- Holds the swivel fitting of a cable conduit on the roof of a robot's base.
- Datum: the conduit's axis, on the roof's upper face.
- Fitting: male M50 × 1.5, thread 14 mm long, with a flange of 66 mm that seats on top.
- Roof: 13 mm thick, with a 46 mm hole on the axis. It ends 39 mm behind the axis.
- Screws: M5 at (±31, ±29). The rear pair ends in the roof; the front pair goes on through it and carries a bar below.
- Twelve lines pass down the middle.
- Load: only the conduit's spring and sway.
- Indoors, visible. 400 a year.

The fitting's thread is 14 long and the roof only 13 thick, with a 46 hole that is too small for M50 but leaves the metal round it whole. So the thread gets a block of its own.

It is milled from 6061-T6 bar, 80 × 76 × 22, with the M50 × 1.5 thread right through. The 76 depth puts the rear edge 38 behind the axis, 1 short of the roof's end.

Four M5 clearance holes sit at the given places, with heads sunk 6 in counterbores of 9.5. The counterbores lie 37.7 from the axis at their nearest. That leaves 12.7 of metal to the thread, and the heads stay outside the 66 flange, so the screws can be turned with the fitting in place. Upright corners are rounded to 5.

CAD program (CadQuery, mm):

```python
"""Conduit seat."""

import cadquery as cq

CLEAR = {3: 3.4, 4: 4.5, 5: 5.5, 6: 6.6, 8: 9, 14: 15.5}
COUNTERBORE, SUNK_HEAD = {4: 8, 5: 9.5, 6: 11, 8: 14}, {4: 5, 5: 6, 6: 6.5, 8: 8.5}
CONDUIT_SEAT, CONDUIT_SEAT_SCREWS, SEAT_CORNER = (80, 76, 22), (62, 58), 5
CONDUIT_THREAD = 50


def corners(size, x=0, y=0):
    return [(x + u * size[0] / 2, y + v * size[1] / 2) for u in (-1, 1) for v in (-1, 1)]


size = CONDUIT_SEAT
screws = CONDUIT_SEAT_SCREWS
screw = 5

block = (
    cq.Workplane("XY")
    .box(*size, centered=(True, True, False))
    .edges("|Z")
    .fillet(SEAT_CORNER)
    .faces(">Z")
    .workplane(origin=(0, 0, size[2]))
    .hole(CONDUIT_THREAD)
    .faces(">Z")
    .workplane(origin=(0, 0, size[2]))
    .pushPoints(corners(screws))
    .cboreHole(CLEAR[screw], COUNTERBORE[screw], SUNK_HEAD[screw])
)

result = block
```
